- In a row of gripping fingers, a hydraulic cylinder drives two lever plates. Torque must pass from each lever to the nearest finger. This plate helps to carry it.
- Two parallel cross tubes, 82.5 mm in diameter and with centres 319.4 mm apart, run from lever toward finger. Each ends 40 mm short of the finger, butt-welded to a bar of 450 HB wear steel of the same diameter, which runs on through the finger.
- The facing surfaces of lever and finger are 226 mm apart.
- Two such plates face each other between the tubes, 60 mm apart over their outer faces.
- Torque: 36 kN m when the fingers share the load, 72 kN m if one end of the row takes it all. If the load forces the locked cylinder back, its valve relieves only at up to 104 kN m: 52 kN m when shared, 104 kN m at one end.
- Subsea to 1,000 m; the space between the plates floods.
- 24 a year.

Two tubes alone pass torque by twisting and by bending against each other. Plates between them make a closed box, which is far stiffer.

The box encloses about 319 x 54 mm. At 36 kN m the shear flow is 36,000,000 / (2 x 17,100) = 1,050 N/mm, or 165 MPa in 6.35 mm plate. S355 yields in shear at about 205 MPa. The plates alone would reach that limit at about 44 kN m. That is short of the 52 kN m of a locked row that shares its load, and far short of the 72 and 104 kN m at one end, so the tubes must share the load. A proof load of 104 kN m at one end has to confirm it.

The plate is a laser-cut rectangle, 251.6 x 225 mm. Its length leaves 0.1 mm at each tube, at the height where its inner face meets the round. A width of 226 mm would leave nothing between lever and finger, and the plate might jam there or hold the finger off its place. At 225 mm it drops in with 0.5 mm at each side and is welded on all four edges. The butt welds between tubes and bars are ground flush first, and the seams along the bars are welded with preheat.

Two 12 mm holes, one near each tube, flood, drain and vent the box.

The part in build123d (millimetres):

```python
"""Left box plate."""

import math
from build123d import *

T6 = 6.35
SLIP = 0.2  # play of the plate's length between the two tubes
SIDE_PLAY = 0.5  # play at each side of the plate's width, toward lever and finger
FLOOD = 12  # diameter of the two holes that flood, drain and vent the box
TINE_Y = ((265, 755), (365, 855))  # inner and outer tines of the right and the left row, which pass each other by 20
TINE_W = 80
TINE_R = 755
TINE_FROM = 83
CROSS_R = 768
CROSS_ANGLES = (25, 49)
CROSS_D = 82.5
ROW_BOX = 60  # from each horn to its inner tine, two plates make a box of this depth between the cross tubes
CHEEK_Y = 99  # outer faces of horns and yokes


def polar(r, degrees, about=(0, 0)):
    return about[0] + r * math.cos(math.radians(degrees)), about[1] + r * math.sin(math.radians(degrees))


ARC_AT = polar(-TINE_R, TINE_FROM)
CROSS_AT = [polar(CROSS_R, a, ARC_AT) for a in CROSS_ANGLES]
BOX_L = round(math.dist(*CROSS_AT) - 2 * math.sqrt((CROSS_D / 2) ** 2 - (ROW_BOX / 2 - T6) ** 2) - SLIP, 1)
BOX_W = [inner - TINE_W / 2 - CHEEK_Y for inner, _ in TINE_Y]
width = BOX_W[1] - 2 * SIDE_PLAY

with BuildPart() as plate:
    with BuildSketch():
        Rectangle(BOX_L, width)
        with GridLocations(BOX_L - 3 * FLOOD, 0, 2, 1):
            Circle(FLOOD / 2, mode=Mode.SUBTRACT)
    extrude(amount=T6)

result = plate.part
```
